- Carries the inner ends of two scrubbing rollers that lie end to end across a pool robot.
- Datum: the rollers' axis, midway between them; mm.
- The rollers' ends are 7.2 apart. Each has a bore of 15.2, slightly tapered, over 100 deep, and turns on this part.
- The rollers are 78.6 over their fins.
- It hangs from a flat rim 82.4 above the axis; two 3.5 mm screws come down through that rim, 7.5 toward the robot's middle and 9.5 away from it.
- Toward the robot's middle, the chassis wall is 16 from the axis at the rim and further off lower down. The ground is 37.6 below the axis.
- The robot climbs walls. As it tips up, wall and floor meet its tracks on a radius of 70 about the wheels' axle, which is 23.5 toward the robot's middle from the datum and 32.4 above it. Nothing stiff may reach past that radius.
- 120 rpm. Each roller's fins drag with 5 N, half of it carried here.
- Wet, sandy, no grease.
- 60,000 a year.

Whatever stands between the rollers leaves an unscrubbed stripe, so the arm has to be thin: 6 mm in a gap of 7.2. The load is only about 5 N from both rollers together, so stiffness comes from shape. The arm has a 2.6 mm web, a rim all round and ribs that fan out from the hub.

From the hub a hollow stub of 14.8 mm reaches 15 mm into each roller, with 0.2 mm of play all round. A collar on each side stands 0.3 mm off the roller's end and takes the rub before the ribs do. Acetal slides wet without grease, so the stubs are the bearings and no bushes are needed.

The two screw bosses run up the arm to the rim and are 7.2 mm thick. That is allowed there, above the fins. The part is symmetrical about its middle plane, where the mould parts. One side core forms both screw holes.

The arm's lower outer corner is rounded back to 68 mm from the wheels' axle, because the tracks reach only 70. With a fuller corner the rim would reach 71.8 mm, and a lowest rib as long as the upper ones 73.1 mm. Halfway onto a wall the robot would then rest on its front and rear arms, with its tracks up to 3 mm off wall and floor. The lowest two ribs are therefore shorter, and end within the rim, 33 and 27 mm from the rollers' axis.

The model, in CadQuery:

```python
"""Centre support. The grey, ribbed arm between two brush halves; its origin is on their axis, its x points toward the robot's middle, its y up."""

import math
import cadquery as cq

AXLE_Y = 145
AXLE_Z = 70
MODULE = 2
PINION_TEETH = 12
RING_TEETH = 52
GEAR_ORBIT = MODULE * (RING_TEETH - PINION_TEETH) / 2
BRUSH_ANGLE = 234
BRUSH_Y, BRUSH_Z = (c + GEAR_ORBIT * f(math.radians(BRUSH_ANGLE)) for c, f in ((-AXLE_Y, math.cos), (AXLE_Z, math.sin)))
BRUSH_X = 3.6
SUPPORT_STUB_D = 14.8
CHEEK_R = 50
LEAST_DRAFT = 0.55
SILL_Z = AXLE_Z + CHEEK_R  # the shells' lower edge, and the underside of the tub's rim
RIM_Z = SILL_Z + 3
FLOOR_Z = 20
TUB = [(FLOOR_Z, 123.2, 118), (52, 123.8, 126), (72, 124.1, 143), (82, 124.3, 151.8), (RIM_Z, 125, 152.5)]  # z, half width, half length
SUPPORT_SCREW_Y = (161, 178)
PILOT = {2.2: 1.7, 2.9: 2.2, 3.5: 2.7, 4.2: 3.3}  # cored holes for tapping screws


def lean(height, draft=1.0):
    return abs(height) * math.tan(math.radians(draft))


def blend(points, trims):
    """A closed outline through corners, each eased over its trim: a length, or under 1 a share of its two sides."""
    points, edges = [cq.Vector(*p) for p in points], []

    def step(i, j):
        way = points[j % len(points)] - points[i]
        return points[i] + way * (trims[i] if trims[i] < 1 else trims[i] / way.Length)

    for i, corner in enumerate(points):
        if trims[i]:
            edges.append(cq.Edge.makeBezier([step(i, i - 1), corner, step(i, i + 1)]))
        edges.append(cq.Edge.makeLine(step(i, i + 1), step((i + 1) % len(points), i)))
    return cq.Wire.assembleEdges(edges)


def shifted(points, by):
    """The corners of a closed line that runs beside the given one, to its left."""
    corners, out = [cq.Vector(*p) for p in points], []
    ways = [(b - a).normalized() for a, b in zip(corners, corners[1:] + corners[:1])]
    for i, corner in enumerate(corners):
        a, b = ways[i - 1], ways[i]
        moved = corner + cq.Vector(-(a + b).y, (a + b).x) * (by / (1 + a.dot(b)))
        out.append((moved.x, moved.y))
    return out


def drafted(corners, trims, z0, z1, draft=1.0, inset=0.0):
    """An anticlockwise outline drawn from z0 to z1 with draft."""
    ends = ((z0, inset), (z1, inset + lean(z1 - z0, draft)))
    return cq.Solid.makeLoft([blend([(*p, z) for p in shifted(corners, by)], trims) for z, by in ends], True)


top, wall = SILL_Z - BRUSH_Z, -TUB[-1][2] - BRUSH_Y - 0.2
outline = [(-28, -24), (22, -24), (22, 18), (wall, 46), (wall, top), (-16, top), (-16, 42), (-41, 19)]
trims, half = (30, 18, 8, 8, 3, 0, 8, 14), BRUSH_X - 0.6  # the first corner stays within 68 of the wheels' axle; the tracks reach 70
ribs = [(90, 34), (125, 34), (155, 34), (185, 33), (215, 27)]  # angle, and end from the rollers' axis; the last two end within the rim

# one half of the arm, with its pocket, ribs and hollow stub
arm = cq.Workplane(obj=drafted(outline, trims, 0, half, 1.5))
arm = arm.cut(cq.Workplane(obj=drafted(outline, [t and t - 1.5 for t in trims], half, 1.3, 1.5, 2)))
for angle, end in ribs:
    arm = arm.union(
        cq.Workplane("XY")
        .transformed(rotate=(0, 0, angle))
        .center(end / 2 + 4, 0)
        .rect(end - 8, 1.8)
        .extrude(half, taper=1)
    )
stub = (
    cq.Workplane("XZ")
    .polyline([
        (0, 0),
        (8.9, 0),
        (8.8, BRUSH_X - 0.3),
        (SUPPORT_STUB_D / 2, BRUSH_X - 0.3),
        (SUPPORT_STUB_D / 2 - 0.15, 18),
        (SUPPORT_STUB_D / 2 - 0.7, 19),
        (0, 19),
    ])
    .close()
    .revolve(360, (0, 0, 0), (0, 1, 0))
)
bore = cq.Workplane(obj=cq.Solid.makeCone(11.4 / 2 - lean(19, 0.75), 11.4 / 2, 19))
arm = arm.union(stub).cut(bore).mirror("XY", union=True)

# screw bosses under the tub's rim, and their pilot holes
screws = [(-y - BRUSH_Y, 0) for y in SUPPORT_SCREW_Y]
arm = arm.union(cq.Workplane("XZ", origin=(0, top, 0)).pushPoints(screws).circle(7.2 / 2).extrude(14))
r = PILOT[3.5] / 2 + 0.05
pilot = (
    cq.Workplane("XY")
    .polyline([(0, 0), (r + 0.4, 0), (r, -0.4), (r - lean(12, LEAST_DRAFT), -12), (0, -12)])
    .close()
    .revolve(360, (0, 0, 0), (0, 1, 0))
)
for x, z in screws:
    arm = arm.cut(pilot.translate((x, top, z)))

result = arm
```
